We need the cover for a mast-top satellite receiver: the face of the product that customers look at, and the sky side of the aerial.

Measure from the centre of the housing's underside, with 0° at the lead.
- The lower half ends at z = 7.8, 66 mm across. Its lip, 62 mm across, rises to z = 9.3.
- The receiver board's top is at z = 7.2, with holes at radius 21 mm, at 60°, 180° and 300°. Tapping screws, 2.2 mm, come up through them to z = 13 and must clamp the board.
- The aerial on the board is 25 mm square and 4 mm high. It must see the sky through the cover.
- The lead's sleeve has a 6.5 mm neck at z = 8.
- A status lamp must show at -113°, and a round heading label, up to 36 mm across, goes on top.

Dry outdoor use. Quantity: 100 a year.

Because the aerial looks through the cover, metal is out. PA12 lets the signal pass, and sintering needs no tool at 100 a year. It is built with the show face down.

The dome closes at z = 21, with a 1.6 mm wall and a crown that is flat in the middle and rounded at the rim. Inside, 8 mm of air remain above the aerial. The 62.8 mm inner width slips over the lower half's lip with 0.4 mm all round.

Three posts, 5.4 mm thick, come down to the board. Their 1.7 mm pilot holes are 8 mm deep, and the screws use 5.8 mm of that. The posts meet the board before the rims meet, leaving a 0.25 mm joint, so the screws clamp the board and not the shell.

A recess 37 mm across and 0.3 mm deep places the label. A half-round notch closes over the lead's sleeve.

The lamp shows through a 5 mm hole in the shoulder, which can stay open in dry use. Along its axis the cut starts 2 mm inward of the point at radius 29 mm and z = 15.5, and is 3 mm long. The wall there reaches from 1.4 mm inward of that point to 0.5 mm outward, so the cut goes right through. A start only 0.7 mm inward would leave a skin 0.4 to 0.7 mm thick, which hides the light in the housing's near-black PA12.

CAD program (CadQuery, mm):

```python
"""Puck dome."""

import math
import cadquery as cq

PUCK_R, PUCK_H, PUCK_SEAM, PUCK_FLAT, PUCK_CROWN, PUCK_WALL = 33, 21, 8, 22, 20, 1.6
PUCK_POST_R = 21
PUCK_POST_ANGLES = (60, 180, 300)
PUCK_BOARD_Z = 6
PUCK_BOARD_T = 1.2
PUCK_OUTLET_D = 6.5
PUCK_LAMP, PUCK_LAMP_AZIMUTH = (5, 29, 15.5), -113  # the window of its status lamp: across, radius, height


def polar(r, azimuth):
    return r * math.cos(math.radians(azimuth)), r * math.sin(math.radians(azimuth))


def puck_body(wall=0):
    """The closed puck, or with a wall the room inside it."""
    rim = (PUCK_R - wall, PUCK_SEAM)
    return (
        cq.Workplane("XZ")
        .moveTo(PUCK_CROWN, PUCK_H - wall)
        .lineTo(0, PUCK_H - wall)
        .lineTo(0, wall)
        .lineTo(PUCK_FLAT, wall)
        .bezier([(PUCK_FLAT, wall), (rim[0] - 4, wall), (rim[0], PUCK_SEAM - 5 + wall / 2), rim])
        .bezier([rim, (rim[0], PUCK_SEAM + 6 - wall / 2), (rim[0] - 7 + wall / 2, PUCK_H - wall - 1), (PUCK_CROWN, PUCK_H - wall)])
        .close()
        .revolve(360, (0, 0), (0, 1))
        .rotate((0, 0, 0), (0, 0, 1), 180)
    )


PUCK_POSTS = [polar(PUCK_POST_R, a) for a in PUCK_POST_ANGLES]

above_seam = cq.Workplane("XY", origin=(0, 0, PUCK_SEAM + 0.05)).rect(3 * PUCK_R, 3 * PUCK_R).extrude(PUCK_H)
dome = puck_body().cut(puck_body(PUCK_WALL)).intersect(above_seam)

# three posts that clamp the receiver's board
top = PUCK_BOARD_Z + PUCK_BOARD_T
posts = (
    cq.Workplane("XY", origin=(0, 0, top))
    .pushPoints(PUCK_POSTS)
    .circle(2.7)
    .extrude(PUCK_H)
    .cut(cq.Workplane("XY", origin=(0, 0, top)).pushPoints(PUCK_POSTS).circle(0.85).extrude(8))
    .intersect(puck_body(PUCK_WALL / 2))
)
dome = dome.union(posts)

outlet = cq.Workplane("YZ", origin=(PUCK_R - 6, 0, PUCK_SEAM)).circle(PUCK_OUTLET_D / 2).extrude(8)
dome = dome.cut(outlet)

# the seat of the heading label
seat = cq.Workplane("XY", origin=(0, 0, PUCK_H)).circle(PUCK_CROWN - 1.5).extrude(-0.3)
dome = dome.cut(seat)

# from inside the wall, right through
lamp = (
    cq.Workplane("XY", origin=(0, 0, -2))
    .circle(PUCK_LAMP[0] / 2)
    .extrude(3)
    .rotate((0, 0, 0), (0, 1, 0), 48)
    .translate((PUCK_LAMP[1], 0, PUCK_LAMP[2]))
    .rotate((0, 0, 0), (0, 0, 1), PUCK_LAMP_AZIMUTH)
)
dome = dome.cut(lamp)

result = dome
```
